Wanted: the plain bearing for the pivot of a heavy vehicle's wheel arm. Two sit in each arm, one at either end of its pivot tube, and 192 are needed a year.

- The tube is 250 mm long and bored 60 mm right through. Its end faces are at least 87 mm across.
- A hardened steel pin of 49.85 mm stands still in two fixed blocks. The blocks' inner faces are 261 mm apart, and the arm should have about 1 mm of end play in all.
- The arm rocks by ±9°, slowly and often.
- Each bearing takes up to 27 kN across the pin. The arm also pushes sideways against a block with up to 6.3 kN.
- Grease enters between the two bearings and travels along the pin.
- Dust and water are about. The bearing must be replaceable without touching the tube.

Slow rocking under high load never builds an oil film, so I choose phosphor bronze, greased, on the hardened pin. A straight bore of 43 mm carries 27,000 / (50 x 43) = 12.6 MPa, moderate for greased bronze.

The side thrust needs a face of its own. A flange 76 mm across and 5 mm thick gives about 2,400 mm², so 6.3 kN presses with 2.6 MPa. Two flanges make the arm 260 mm long between blocks 261 mm apart, which is the 1 mm of end play asked for.

The outside is 60.09 mm for the 60 mm tube, so the bush is pressed in and can be pressed out again. Pressing closes the bore by about 0.08 mm. I turn it to 50.1 mm, which leaves some 0.17 mm on the pin for grease to pass. A slight taper at the tip starts it straight.

A plain bore would run dry where it is loaded. Under load the 0.17 mm lies wholly on the unloaded side of the pin, and rocking by ±9° slides the bore only 7.9 mm, so fresh grease would never reach the middle of the loaded side. The bore therefore has eight straight grooves, evenly spaced and running from end to end. They are half-round, 3 mm wide and 1.5 mm deep, so they pass clear through the chamfers at both ends and leave 3.5 mm of wall. Each swing draws grease from both sides over nearly all of the 17 mm between two grooves. The grooves raise the pressure to about 12.6 x 157 / (157 - 24) = 14.9 MPa, still moderate.

Bronze tube wastes less metal than solid bar, though about 60% of it still becomes chips, because the flange is so much wider than the rest. Bore and outside are turned in one chucking, so they run true to each other. The grooves are slotted afterwards, and a brush rounds their edges, so that they don't scrape the grease off the pin.

CAD program (CadQuery, mm):

```python
"""Flanged bush."""

import cadquery as cq

BUSH_D, BUSH_L, BUSH_FLANGE, BUSH_FLANGE_T, BUSH_PRESS, BUSH_PLAY = 60, 40, 76, 5, 0.09, 0.1  # pressing takes 0.08 of the play
BUSH_GROOVES, BUSH_GROOVE_W = 8, 3  # half-round, for grease; a brush rounds their edges
PIVOT_D = 50
LEAD_IN = 1

bore, seat, flange = (PIVOT_D + BUSH_PLAY) / 2, (BUSH_D + BUSH_PRESS) / 2, BUSH_FLANGE / 2

bush = (
    cq.Workplane("XZ")
    .polyline([(bore, LEAD_IN - BUSH_L), (bore + LEAD_IN, -BUSH_L), (seat - 0.5, -BUSH_L), (seat, 1.5 - BUSH_L), (seat, 0), (flange, 0),
               (flange, BUSH_FLANGE_T), (bore + LEAD_IN, BUSH_FLANGE_T), (bore, BUSH_FLANGE_T - LEAD_IN)])
    .close()
    .revolve(360, (0, 0, 0), (0, 1, 0))
)

# grease grooves, from end to end
grooves = (
    cq.Workplane("XY")
    .polarArray(bore, 0, 360, BUSH_GROOVES)
    .circle(BUSH_GROOVE_W / 2)
    .extrude(1.5 * BUSH_L, both=True)
)

result = bush.cut(grooves)
```
